1,600 a year are needed of the moving half of a folding arm joint on a spraying drone. Datum: centre of the joint plane; x runs out along the arm, y across, z along the pins.

- Fixed half: ears at y ±30 with 28 mm between them, 7.75 mm thick, reaching 9 mm past the joint plane. Outside y ±16.5 the gap between them runs back to x −15.5. Its metal face stands 0.4 mm back, and this one must too.
- Pins: two, 8 mm, at x 0 and y ±30, in bushes of 10 mm outside diameter pressed in from both faces, 8.5 and 10 mm deep. One bush flange (1 mm) and one friction washer (1.5 mm) also go between the fixed ears.
- Arm tube: 36 mm bore, starts at x 20; an M4 screw enters it from below at x 42.
- A rubber ring, 30 mm across, reaches x 4.4. A bundle 22 mm across passes through.
- The swing may end at 155°, flank on flank, shared equally.
- Load: 200 N upward at x 580.
- Rain, spray, dust.

Between the fixed ears, washer and flange leave 25.5 mm, so this half is 25 mm thick. A 30 mm ring seat doesn't fit in 25 mm of metal. A round collar, 42.5 mm across, therefore surrounds the bore and leaves 6.25 mm of wall. Where it stands above the ears it is narrow enough to pass between those of the fixed half.

Each pin takes half of 116 N m as a couple of about 3.7 kN between its two bushes. The ears have a 9 mm radius, so 4 mm of metal stands round each 10 mm seat. A bush is pressed into each seat from above and another from below, and a sharp mouth would catch its edge. Both mouths therefore have a 0.5 mm chamfer as a lead-in.

6061-T6 is strong enough and machines well. Blanks are sawn from an extruded profile with the plan shape; spigot, collar and seats are milled.

The spigot is 35.8 mm across and 40 mm long, with room for adhesive in the tube. Its 28 mm bore clears the bundle. The flanks flare by 12.5°, so that both halves meet flat at 155°.

The part in FreeCAD (millimetres):

```python
"""Hinge tongue."""

import math
import FreeCAD as App
import Part
from FreeCAD import Vector

REAR_FOLD = 155
HINGE_T = 20
HINGE_BORE = 28
EAR_V, EAR_R, EAR_BLEND = 30, 9, 4.5
TONGUE_H = 25
COLLAR_D = 42.5
COLLAR_BLEND = 6.5
FACE_BACK = 0.4  # each joint face stands back from the pins, so that only the rubber liners meet
FOLD_LINER = (30, 22.6, 4.4, 2.5)  # diameter, bore, length, radius of its mouth
LEAD_IN = 0.5  # chamfer at both mouths of each bush seat
SPIGOT_D, SPIGOT_L = 35.8, 40  # 0.1 of bond line
CROSS_BOLT = 42  # from the fold's face
BUSH_D = 10


def rod(start, end, d):
    start, end = Vector(*start), Vector(*end)
    return Part.makeCylinder(d / 2, (end - start).Length, start, end - start)


def bore(start, end, d):
    """A hole with a lead-in chamfer at both ends."""
    a, b = Vector(*start), Vector(*end)
    cones = [Part.makeCone(d / 2 + LEAD_IN, d / 2, LEAD_IN, p, q - p) for p, q in ((a, b), (b, a))]
    return rod(start, end, d).fuse(cones)


def hinge_plate():
    """Two ears on a web. The web's flared sides meet those of the other half at the end of the fold."""
    flare = math.tan(math.radians((180 - REAR_FOLD) / 2))
    z = -TONGUE_H / 2
    half = [(x, EAR_V + x * flare) for x in (FACE_BACK, HINGE_T)]
    points = [Vector(x, y, z) for x, y in half] + [Vector(x, -y, z) for x, y in reversed(half)]
    web = Part.Face(Part.makePolygon(points + points[:1])).extrude(Vector(0, 0, TONGUE_H))
    ears = [Part.makeCylinder(EAR_R, TONGUE_H, Vector(0, s * EAR_V, z)) for s in (1, -1)]
    plate = web.fuse(ears).removeSplitter()
    # the upright edges where the ears meet the web
    edges = [e for e in plate.Edges if e.BoundBox.ZLength > TONGUE_H - 0.01 and e.CenterOfMass.x < HINGE_T - 1]
    return plate.makeFillet(EAR_BLEND, edges)


def hinge_collar():
    """A round collar blended into the flat web, drawn upright and then laid along x."""
    length = HINGE_T - FACE_BACK
    web = Part.makeBox(2 * EAR_V, TONGUE_H, length, Vector(-EAR_V, -TONGUE_H / 2, 0))
    collar = web.fuse(Part.makeCylinder(COLLAR_D / 2, length)).removeSplitter()
    edges = [e for e in collar.Edges if e.BoundBox.ZLength > length - 0.01 and abs(e.CenterOfMass.x) < COLLAR_D / 2]
    collar = collar.makeFillet(COLLAR_BLEND, edges)
    collar.Placement = App.Placement(Vector(FACE_BACK, 0, 0), App.Rotation(Vector(1, 1, 1), 120))
    return collar


def spigot():
    end = HINGE_T + SPIGOT_L
    body = rod((HINGE_T - 1, 0, 0), (end, 0, 0), SPIGOT_D)
    return body.makeChamfer(0.8, [e for e in body.Edges if e.CenterOfMass.x > end - 0.01])


def hinge_holes():
    return [
        rod((-80, 0, 0), (80, 0, 0), HINGE_BORE),  # way for the leads
        rod((0, 0, 0), (FOLD_LINER[2], 0, 0), FOLD_LINER[0]),  # the liner's seat
        rod((CROSS_BOLT, 0, 0), (CROSS_BOLT, 0, -30), 4),  # M4
    ]


tongue = hinge_plate().fuse(hinge_collar()).removeSplitter()
tongue = tongue.fuse(spigot()).removeSplitter()
bushes = [bore((0, s * EAR_V, TONGUE_H / 2), (0, s * EAR_V, -TONGUE_H / 2), BUSH_D) for s in (1, -1)]
for hole in hinge_holes() + bushes:
    tongue = tongue.cut(hole)

result = tongue
Part.show(result)
```
